Range staff open this lid to reach the battery of an outdoor vehicle. It covers a 312 × 194 mm opening in a flat steel deck and is held by four M3 screws, 336 apart across and 150 along, centred on the opening. A 1.5 mm foam gasket, 357 × 227 outside, lies on the deck, and 1 mm washers at the screws set its squeeze. Two steel angles, 300 long, are to be welded underneath along the long edges to keep the lid flat. Another cover begins 144 mm behind the opening's centre. Rain and spray fall on it; 150 are made a year.

The welded angles do the stiffening, so the lid can stay a flat plate with no bends. I take 1.5 mm DC01 steel, since the angles are steel and can be spot welded to it, and have it laser cut, and painted only once the angles are welded on.

At 360 × 230 it laps the opening by 24 mm at the sides and 18 at front and back, and it covers the gasket by 1.5 mm all round. Its rear edge is 115 mm from the centre, 29 short of the next cover.

The four holes are 3.4 mm, ordinary clearance for M3. They lie 12 mm from the lid's edge and 12 from the opening, in the middle of the side laps. The washers stop the lid 1 mm above the deck, so the foam is squeezed by a third however hard the screws are turned.

CAD program (OpenSCAD, mm):

```openscad
// Hatch.

$fn = 96;

skin_t = 1.5;  // the lid's thickness, and the radius of its corners
clear_3 = 3.4;  // M3 clearance hole, ISO 273
hatch = [360, 230];
hatch_screws = [336, 150];
eps = 0.01;

// The four corners of a centred rectangle.
module corners(size) {
    for (i = [-1, 1], j = [-1, 1])
        translate([i * size[0] / 2, j * size[1] / 2])
            children();
}

difference() {
    linear_extrude(skin_t)
        offset(r = skin_t)
            square([hatch[0] - 2 * skin_t, hatch[1] - 2 * skin_t], center = true);
    corners(hatch_screws)
        translate([0, 0, -eps])
            cylinder(d = clear_3, h = skin_t + 2 * eps);
}
```
